This is the bearing strip between a sprung iron strap and the ledge that it hooks under, on the cross slide of a surface grinder. The strap travels with the slide, 197 mm to and fro by hand, and presses up with a steady 715 N.

Take the root of the ledge's groove as datum. The ledge's lower face is ground iron and reaches 10.5 outward from there. The strap has a flat tongue 100 long, which starts at 1 and is 12 wide. The two faces stand 1.5 apart.

No oil gets here, nobody will grease it, and abrasive dust floats about. The strip must stay with the strap. Two go into each machine, so 600 a year.

Running dry under a constant load calls for a material that needs no lubricant, so I use PTFE slideway liner. It is milled to a plain strip and bonded to the strap with epoxy. Epoxy doesn't hold on plain PTFE, so the liner is bought with one face etched, and that face goes to the strap.

The strip is 1.5 thick, which fills the gap. It is 9 wide: set flush with the tongue's edge it covers 1 to 10 from the groove's root, and the ledge reaches 10.5. The whole strip therefore bears and wears flat. One of 10 would stick out past the ledge and wear a step.

It is 96 long, 2 short of the tongue at each end, with its corners rounded by 1. The pressure is 715 / (9 x 96) = 0.83 N/mm². There are no oil grooves, as no oil comes.

The model, in OpenSCAD:

```openscad
// Keep liner: the bearing strip on the strap, which is called the keep.
// x = 0 is the tongue's edge, 1 outward from the groove's root, and x points outward;
// y = 0 is the middle of the tongue's length; z = 0 is the glued face, and the ledge lies above.

$fn = 96;

LINER_T = 1.5;
KEEP_L = 100;
KEEP_LINER_W = 9;
CORNER_R = 1;

module keep_liner() {
    translate([0, 2 - KEEP_L / 2, 0])
        linear_extrude(LINER_T)
            offset(r = CORNER_R)
                offset(delta = -CORNER_R)
                    square([KEEP_LINER_W, KEEP_L - 4]);
}

keep_liner();
```
